Eight of these pins in each robot hand, 2,400 a year, tie a steel coupling link to the aluminium parts at its two ends. The aluminium part is 8.8 mm wide with a reamed 2 mm bore and a 3.7 mm slot in its middle, in which the link, 3.42 thick and bored 2 mm, swings through a million cycles under a pull of up to 283 N. Everything must stay inside a window 11.7 mm wide, centred on the slot, and the pin has to be removable at the bench, in a dry indoor product.

With 283 N in the middle and a cheek of 2.55 on each side, a 2 mm pin sees about 430 MPa in bending. That calls for hardened steel, so it is turned from 420 stainless and hardened.

The pin must rub in the steel link and not in the aluminium. Under the head it has a seat of 2.02, 2.4 long, which is pressed into the first cheek. The remaining length is 1.97 and leaves the link free.

There is no room for a screw head and nut. A flat head 0.6 high closes one side, and a groove 8.85 from the head takes a standard 1.5 mm snap clip on the other. From head to end the pin measures 10.75 and stays within the window, with about 0.1 to spare at the clip's end. Pulling the clip frees it to be pressed back out.

CAD program (build123d, mm):

```python
"""Link pin."""

import math
from build123d import *

TONGUE_W = 8.8
BUSH_D = 4
PIN_D = 2
PIN_PLAY, PIN_PRESS = 0.03, 0.02  # a pin is ground to run in its link or bushes, and to a seat under its head that is fast in the fork
SCREW_D = 4
LEAD = 0.7
LAY_BUSH_L = 1.5
MOTOR_NOSE_D = 5.5
NOSE_D = 10
NOSE_PITCH = 0.5
CLAW_GAP = 0.9
PITCH = {1.6: 0.35, 2: 0.4, 2.5: 0.45, 3: 0.5, SCREW_D: LEAD, MOTOR_NOSE_D: NOSE_PITCH, NOSE_D: NOSE_PITCH}
LEAD_IN = 0.3


def facing(at, out, across=None):
    return Location(Plane(at, x_dir=across, z_dir=out))


def outline(*corners):
    """A flat face through corners (u, v) or (u, v, radius)."""
    points, arcs = [Vector(c[0], c[1]) for c in corners], []
    for k, (p, c) in enumerate(zip(points, corners)):
        a, b = (points[k - 1] - p).normalized(), (points[(k + 1) % len(points)] - p).normalized()
        half, r = math.radians(a.get_angle(b)) / 2, c[2] if len(c) > 2 else 0
        centre = p + (a + b).normalized() * r / math.sin(half) if r else p
        arcs.append([p + a * r / math.tan(half), centre - (a + b).normalized() * r if r else None, p + b * r / math.tan(half), centre])
    for before, arc in zip(arcs[-1:] + arcs[:-1], arcs[:]):
        if (before[3] - arc[3]).length < 1e-6:  # two corners that make one arc
            arc[:2] = before[0], before[2]
            arcs.remove(before)
    edges = [Edge.make_three_point_arc(*arc[:3]) for arc in arcs if arc[1] is not None]
    edges += [Edge.make_line(a[2], b[0]) for a, b in zip(arcs, arcs[1:] + arcs[:1]) if (a[2] - b[0]).length > 1e-6]
    face = Face(Wire(edges))
    return face if face.normal_at().Z > 0 else -face


def lathe(*corners):
    """A solid of revolution about z from corners (r, z)."""
    return Solid.revolve(Plane.XZ * outline(*corners), 360, Axis.Z)


def drill_depth(bore):
    return bore.depth + 2 * PITCH[bore.d] if bore.kind == "blind tap" else bore.depth


def lead_in(bore):
    """Seats and pin bores are chamfered; a bush is led in by the seat of its flange, and a square mouth is only deburred."""
    return "ream" in bore.kind and "square" not in bore.kind and bore.d != BUSH_D and bore.depth > LAY_BUSH_L


def drill(bores):
    """Cuts the bores out of the part that is being built."""
    tools = []
    for b in bores:
        r = b.d / 2
        core = r - PITCH[b.d] / 2 if b.kind == "blind tap" else r
        floor = [(core, drill_depth(b)), (0, drill_depth(b) + 0.6 * core)] if "blind" in b.kind else [(0, b.depth)]
        side = [(r, 0), (r, b.depth), (core, b.depth)] if b.kind == "blind tap" else [(r, 0)] if b.kind == "blind" else [(r, 0), (r, b.depth)]
        if lead_in(b):
            side = [(r + LEAD_IN, 0), (r, LEAD_IN), *side[1:]]
        tools.append(facing(b.at, b.along) * (lathe((0, 0), (r, 0), (0, r)) if b.kind == "sink" else lathe((0, 0), *side, *floor)))
    add(tools, mode=Mode.SUBTRACT)


def turned_piece(*corners, bores=()):
    with BuildPart() as part:
        with BuildSketch(Plane.XZ):
            add(outline(*corners))
        revolve(axis=Axis.Z)
        if bores:
            drill(bores)
    return part.part


def seated(profile, seat):
    """A headed pin's profile with the seat (diameter, length) by which it is fast in its fork."""
    (d, length), (r, _) = seat, profile[4]
    return [*profile[:4], (d / 2, 0), (d / 2, length - 0.2), (r, length), *profile[5:]]


PIN_R = (PIN_D - PIN_PLAY) / 2
PIN_HEAD = [(0, -0.6), (1.5, -0.6), (1.8, -0.3), (1.8, 0), (PIN_R, 0)]


def clip_pin_profile(grip):
    """A headed pin with the groove of a DIN 6799 1.5 clip."""
    return [*PIN_HEAD, (PIN_R, grip), (0.75, grip), (0.75, grip + 0.5), (PIN_R, grip + 0.5), (PIN_R, grip + 1.15), (PIN_R - 0.15, grip + 1.3), (0, grip + 1.3)]


LINK_PIN_GRIP = TONGUE_W + 0.05
LINK_PIN_SEAT, CLEVIS_PIN_SEAT, PULL_DOWEL_SEAT = ((PIN_D + PIN_PRESS, length) for length in (2.4, 1.2, CLAW_GAP + 3))

result = turned_piece(*seated(clip_pin_profile(LINK_PIN_GRIP), LINK_PIN_SEAT))
```
